Passengers' benches on a shuttle stand on a steel frame inside a plastic tub. Short posts carry that frame from the chassis, up through a plastic deck. Heights are from the chassis tube's top.
- Chassis tube: 50 mm square, with a flat 34 mm wide on top.
- Deck: 4 mm thick, underside at 41, with a 50 mm hole. The post should hold it up. A rubber ring of 46 mm bore fills the height between deck and tub.
- Tub floor: 4 mm thick, underside at 95, with a 33 mm hole. It must not be crushed.
- Frame: its underside at 99. An M12 screw comes down through it and reaches 22 mm into the post.
- Load: 3 kN down in a 3 g bump, and 1 kN sideways at the top.
- Outdoors; 80 a year.

Every neighbour meets this post round its axis, so it is turned from S355 bar in two chuckings, welded to the chassis and powder coated.

From the bottom up, a 34 mm foot just fills the tube's flat. A 64 mm collar, 6 mm thick, ends at 41 and carries the deck round its hole. A 46 mm shank fits the rubber ring, passes that hole with 2 mm all round and ends at 95, under the tub. A 30 mm spigot, 4 mm high, goes on through the tub's floor. The frame therefore bears on steel, and the plastic is only held between.

The foot is the weakest section. A side load of 1 kN at 99 mm bends it with 99 N m, or 26 MPa. The M12 thread is 25 mm deep, and its core hole ends well above the foot.

CAD program (FreeCAD, mm):

```python
"""Ring stub."""

import FreeCAD as App
import Part
from FreeCAD import Vector

Z = Vector(0, 0, 1)
SHELL = 4
DECK_Z = 735
BAND_Z0 = 785
TOWER_Z = 665
TOWER = 50
PITCH = {3: 0.5, 4: 0.7, 5: 0.8, 6: 1, 8: 1.25, 10: 1.5, 12: 1.75, 14: 2, 16: 2}
LEAD_IN = 0.5  # the chamfer at the mouth of a fit


def core_d(d):
    return round(d - PITCH[d] + 0.01, 1)


def bore(part, holes):
    """Cuts holes in the part. A blind thread has its core hole three pitches deeper."""
    for at, along, d, depth in holes:
        thread = Part.makeCylinder(d / 2, depth + 1, at - along, along)
        core = Part.makeCylinder(core_d(d) / 2, depth + 3 * PITCH[d], at, along)
        part = part.cut(thread).cut(core)
    return part


def outline(points):
    corners = [Vector(r, 0, z) for r, z in points]
    return Part.Face(Part.makePolygon(corners + corners[:1]))


def stepped(*steps, start=0, inside=0):
    """The half section of steps (diameter, as far as z), with a bore of the diameter inside."""
    points, z = [(inside / 2, start)], start
    for d, end in steps:
        points += [(d / 2, z), (d / 2, end)]
        z = end
    return points + [(inside / 2, z)]


SPIGOT_D = 30
STUB_L, STUB_DECK = BAND_Z0 - TOWER_Z - TOWER / 2, DECK_Z - SHELL - TOWER_Z - TOWER / 2
SPIGOT = [(SPIGOT_D / 2, 0), (SPIGOT_D / 2, SHELL - LEAD_IN), (SPIGOT_D / 2 - LEAD_IN, SHELL), (0, SHELL)]  # steel bears on steel through the tub
RING_STUB = stepped((34, STUB_DECK - 6), (64, STUB_DECK), (46, STUB_L))[:-1] + [(r, STUB_L + z) for r, z in SPIGOT]
RING_STUB_HOLES = [(Vector(0, 0, STUB_L + SHELL), -Z, 12, 25)]  # at, along, d, depth

piece = outline(RING_STUB).revolve(Vector(0, 0, 0), Z, 360)
result = bore(piece, RING_STUB_HOLES).removeSplitter()
Part.show(result)
```
